- Job: throwing handle and landing skid under a 3 kg radio-controlled aircraft; also holds its ignition switch.
- Datum: y aft from the front corners of the nose notch, z up from the wing's seam plane, x to the left.
- Bonds to a belly 69 wide. Its surface lies at z = −27.6, −31.6, −33.1, −31.6 and −26.1 at y = 105, 163, 233, 316 and 412.
- The aircraft balances at y = 303.
- Belly openings at y = 181 leave x = ±16.5 free between them.
- Switch: body 20 × 8 × 11, flange 34 × 10 and 1.5 thick, screws 28 apart, slider 4.5 above its seat. Its lead enters the belly at x = −2.6, y = 158, through a 9 mm hole.
- Load: 70 N forward in the throw, then sliding on grass.
- The switch must not be knocked by hand or ground.
- Wet grass, petrol. 150 a year.

The hand has to pull at the balance point, so both flanks get a recess 56 × 16 and 6 deep, centred at y = 303. I print the keel in PA12: a hollow body with inward pockets would need a split mould, which 150 a year won't pay for.

It is 32 wide, which just passes between the belly openings, and its sole lies at z = −58, about 25 below the belly. A 20° ramp in front lets it ride up over grass; the rear rises at 40°. Walls are 1.5.

The top is open inside a glue land 3.5 wide. Along two sides of some 312 mm that is about 2,180 mm², so 70 N gives 0.03 MPa.

The switch sits in the right flank at y = 222, ahead of the fingers. Its pocket is 7.5 deep, which leaves the slider 3 mm below the surface. A 4 mm hole in the sole drains water.

CAD program (FreeCAD, mm):

```python
"""Keel. Hand grip under the balance point, landing skid and carrier of the ignition switch. Its load goes through the belly into the plywood walls that stand across the wing's middle inside"""

import math
import FreeCAD as App
import Part
from FreeCAD import Vector

SEAM = 0.075  # half the bond line between two skins
GLUE = 0.1
PLY = 3
SIDES = (1, -1)
CHORD = 682
BAY = 31.5  # half width of the nose notch and of the bay
CENTRE = BAY + PLY
WEDGE = 42  # the section ends in a straight wedge
TAIL_HALF, TAIL_SLOPE = 0.7, 0.09
STATIONS = [k / 10 * (0.02 + 0.98 * k / 10) for k in range(11)]  # shares of the chord ahead of the wedge
ROOT_LOWER = (6.8, 13.8, 21, 27, 31, 32.5, 31, 25.5, 15.5)
SKID, SKID_SPAN = 0.5, (72, 640)
KEEL_SOLE, KEEL_RAMPS, KEEL_DEPTH, KEEL_HALF, KEEL_WALL, KEEL_LAND = (198, 390), (20, 40), 58, 16, 1.5, 3.5
GRIP, GRIP_AT, GRIP_DEPTH, KEEL_MIDDLE = (56, 16), 303, 6, -43.5
IGNITION_SWITCH, SWITCH_RECESS, SWITCH_BOSS = 222, (38, 12, 7.5), 7
DRAIN_D = 4
SWITCH = (20, 8, 11)
SWITCH_HOLES = 28


def wedge_half(ahead):
    """Half thickness so far ahead of a trailing edge."""
    return TAIL_HALF + TAIL_SLOPE * ahead


heights = [SEAM, *ROOT_LOWER, wedge_half(WEDGE)]
surface_line = Part.BSplineCurve()
surface_line.interpolate(
    Points=[Vector(0, share * (CHORD - WEDGE), z) for share, z in zip(STATIONS, heights)],
    Parameters=[float(k) for k in range(len(STATIONS))],
)


def height(y):
    """How far the belly's surface lies from the seam plane."""
    low, high = 0.0, len(STATIONS) - 1.0
    for _ in range(24):
        middle = (low + high) / 2
        low, high = (middle, high) if surface_line.value(middle).y < y else (low, middle)
    return surface_line.value(low).z


def spread(a, b, count):
    return [a + (b - a) * k / (count - 1) for k in range(count)]


def centre_band(y0, y1, outer):
    """A block that follows the centre section, from the seam plane to a distance outside the belly."""
    points = [Vector(-CENTRE, y, -height(y) - outer) for y in spread(y0, y1, 15)]
    line = Part.BSplineCurve()
    line.interpolate(points)
    rest = Part.makePolygon([points[-1], Vector(-CENTRE, y1, 0), Vector(-CENTRE, y0, 0), points[0]])
    outline = Part.Wire([line.toShape(), *rest.Edges])
    return Part.Face(outline).extrude(Vector(2 * CENTRE, 0, 0))


def keel_body(wall):
    """The keel's outside, or with wall its hollow, run up past the belly."""
    sole, top, half = wall - KEEL_DEPTH, -15, KEEL_HALF - wall
    ramps = [math.radians(angle) for angle in KEEL_RAMPS]
    feet = [y + end * wall * math.tan(ramp / 2) for y, end, ramp in zip(KEEL_SOLE, SIDES, ramps)]
    heads = [y - end * (top - sole) / math.tan(ramp) for y, end, ramp in zip(feet, SIDES, ramps)]
    corners = [(heads[0], top), (feet[0], sole), (feet[1], sole), (heads[1], top), (heads[0], top)]
    profile = Part.makePolygon([Vector(-half, y, z) for y, z in corners])
    body = Part.Face(profile).extrude(Vector(2 * half, 0, 0))
    bends = [e for e in body.Edges if abs(e.CenterOfMass.x) < 1 and e.CenterOfMass.z < sole + 1]
    body = body.makeFillet(30 - wall, bends)
    rims = [e for e in body.Edges if abs(e.CenterOfMass.x) > 1 and e.CenterOfMass.z < top - 1]
    return body.makeFillet(5 - wall, rims)


def pocket(x0, x1, y, length, width, radius):
    """A block with rounded corners across the keel's side, from x0 to x1."""
    corner = Vector(min(x0, x1), y - length / 2, KEEL_MIDDLE - width / 2)
    block = Part.makeBox(abs(x1 - x0), length, width, corner)
    edges = [e for e in block.Edges if abs(e.CenterOfMass.x - (x0 + x1) / 2) < 0.01]
    return block.makeFillet(radius, edges)


belly, recess, seat = GLUE + SKID + GLUE, SWITCH_RECESS, SWITCH_RECESS[2] - KEEL_HALF

hollow = keel_body(KEEL_WALL).cut(centre_band(*SKID_SPAN, belly + KEEL_WALL))
hollow = hollow.fuse(keel_body(KEEL_LAND)).removeSplitter()  # open at the top, inside a glue land
for side in SIDES:
    hollow = hollow.cut(pocket(
        side * KEEL_HALF, side * (KEEL_HALF - GRIP_DEPTH - KEEL_WALL), GRIP_AT,
        GRIP[0] + 2 * KEEL_WALL, GRIP[1] + 2 * KEEL_WALL, 6 + KEEL_WALL,
    ))
hollow = hollow.cut(pocket(
    -KEEL_HALF, seat + SWITCH_BOSS, IGNITION_SWITCH,
    recess[0] + 2 * KEEL_WALL, recess[1] + 2 * KEEL_WALL, 2 + KEEL_WALL,
))

keel = keel_body(0).cut(centre_band(*SKID_SPAN, belly)).cut(hollow)
for side in SIDES:
    keel = keel.cut(pocket(side * KEEL_HALF, side * (KEEL_HALF - GRIP_DEPTH), GRIP_AT, *GRIP, 6))
keel = keel.cut(pocket(-KEEL_HALF, seat, IGNITION_SWITCH, recess[0], recess[1], 2))

length, width = SWITCH[0] + 0.6, SWITCH[1] + 0.6
keel = keel.cut(Part.makeBox(SWITCH[2], length, width, Vector(seat, IGNITION_SWITCH - length / 2, KEEL_MIDDLE - width / 2)))
for side in SIDES:
    place = Vector(seat, IGNITION_SWITCH + side * SWITCH_HOLES / 2, KEEL_MIDDLE)
    keel = keel.cut(Part.makeCylinder(0.8, SWITCH[2], place, Vector(1, 0, 0)))
keel = keel.cut(Part.makeCylinder(DRAIN_D / 2, 3 * KEEL_WALL, Vector(0, GRIP_AT, -KEEL_DEPTH - 1.5 * KEEL_WALL)))

result = keel.removeSplitter()
Part.show(result)
```
